Top and bottom of a dust-tight control box cover are closed by this piece, so 40 are wanted a year. It meets a channel of 1 mm aluminium, 542 mm wide and 145 deep outside, whose side flanges reach 293 mm from the middle and stop level with the channel's end; beyond that end, a foam sealing ring runs from 4 to 12 mm and two M4 standoffs stand at 17 mm, 110 to either side of the middle. The ring must find one unbroken flat face round the corners.

The plate covers the channel's whole end, 542 × 145 mm, and lies on the edges of its walls, so the outside seam is easy to reach with a TIG torch. It is the same 1 mm aluminium as the channel, which makes both sides of the weld heat alike.

A single bend turns up a 23 mm flange for the foam and the two screws, with holes of 4.5 mm. The corners are the hard part, because the channel's flanges stop where this one starts. I therefore carry the flange out to 293 mm on each side and down to the channel's end, so that it fills both corner squares and butts against the side flanges in one plane. A relief 2 mm wide separates these wings from the bend, and the weld closes it. The foam crosses both butt seams, so these are welded right through, and seams and reliefs are ground flush on the foam's side.

The piece is symmetrical about the middle, so turned over it serves as the other end.

The part in FreeCAD (millimetres):

```python
"""Lid end. The upper one, about the lid's middle height."""

import math

import FreeCAD as App
import Part
from FreeCAD import Vector

FORE = Vector(1, 0, 0)
SIDES = (-1, 1)  # right, left


def twin(*points):
    """The points on the right side, then the same on the left."""
    return [Vector(x, side * y, z) for side in SIDES for x, y, z in points]


CLEAR = {3: 3.4, 4: 4.5, 5: 5.5, 6: 6.6, 8: 9}
BEND = 2
SEAM = 0.5
EYE_X = 320
TUBE = 25
HALF = TUBE / 2
RACK_T = 2
RACK_X = EYE_X - HALF - RACK_T
LID_T, LID_Y, LID_Z, LID_DEPTH, LID_FLANGE, LID_SCREW_AT = 1, 270, (456, 708), 148, 23, 17  # inside sizes; the flange and its screws from there
LID_GAP = 4
LID_X, LID_MIDDLE = RACK_X - LID_GAP, sum(LID_Z) / 2
LID_SCREWS = twin(*[(RACK_X + RACK_T, LID_Y + LID_SCREW_AT, LID_MIDDLE + s * 90) for s in SIDES], *[(RACK_X + RACK_T, 110, z + s * LID_SCREW_AT) for s, z in zip(SIDES, LID_Z)])


def drill(shape, points, way, diameter, depth=6):
    return shape.cut([Part.makeCylinder(diameter / 2, depth, p, -way) for p in points])


def block(x, y, z):
    """A box between two limits on each axis."""
    return Part.makeBox(abs(x[1] - x[0]), abs(y[1] - y[0]), abs(z[1] - z[0]), Vector(min(x), min(y), min(z)))


def folded(start, corner, top, y, thickness, radius):
    """The section of a sheet folded up at its fore end, in (X, Z) at the given y; radius is the inside radius."""
    x, z = corner
    outer = radius + thickness
    cx, cz = x - outer, z + outer  # centre of the bend
    d = math.sqrt(0.5)

    def arc(r):
        return Part.Arc(Vector(cx, y, cz - r), Vector(cx + r * d, y, cz - r * d), Vector(cx + r, y, cz)).toShape()

    def line(a, b):
        return Part.LineSegment(Vector(a[0], y, a[1]), Vector(b[0], y, b[1])).toShape()

    return Part.Face(Part.Wire([
        line((start, z), (cx, z)),
        arc(outer),
        line((x, cz), (x, top)),
        line((x, top), (x - thickness, top)),
        line((x - thickness, top), (x - thickness, cz)),
        arc(radius),
        line((cx, z + thickness), (start, z + thickness)),
        line((start, z + thickness), (start, z)),
    ]))


edge, wing, fold = LID_Z[1] - LID_MIDDLE, LID_Y + LID_FLANGE, LID_T + BEND
section = folded(RACK_X - LID_DEPTH - LID_T, (LID_X, edge), edge + LID_FLANGE, -LID_Y - LID_T, LID_T, BEND)
end = section.extrude(Vector(0, 2 * (LID_Y + LID_T), 0))
flanges = [block((LID_X - LID_T, LID_X), (-wing, wing), (edge + fold + SEAM, edge + LID_FLANGE))]
for s in SIDES:
    flanges.append(block((LID_X - LID_T, LID_X), (s * (LID_Y + fold), s * wing), (edge, edge + LID_FLANGE)))
end = end.multiFuse(flanges).removeSplitter()
end = drill(end, [p - Vector(0, 0, LID_MIDDLE) for p in LID_SCREWS], FORE, CLEAR[4], 10)

result = end
Part.show(result)
```
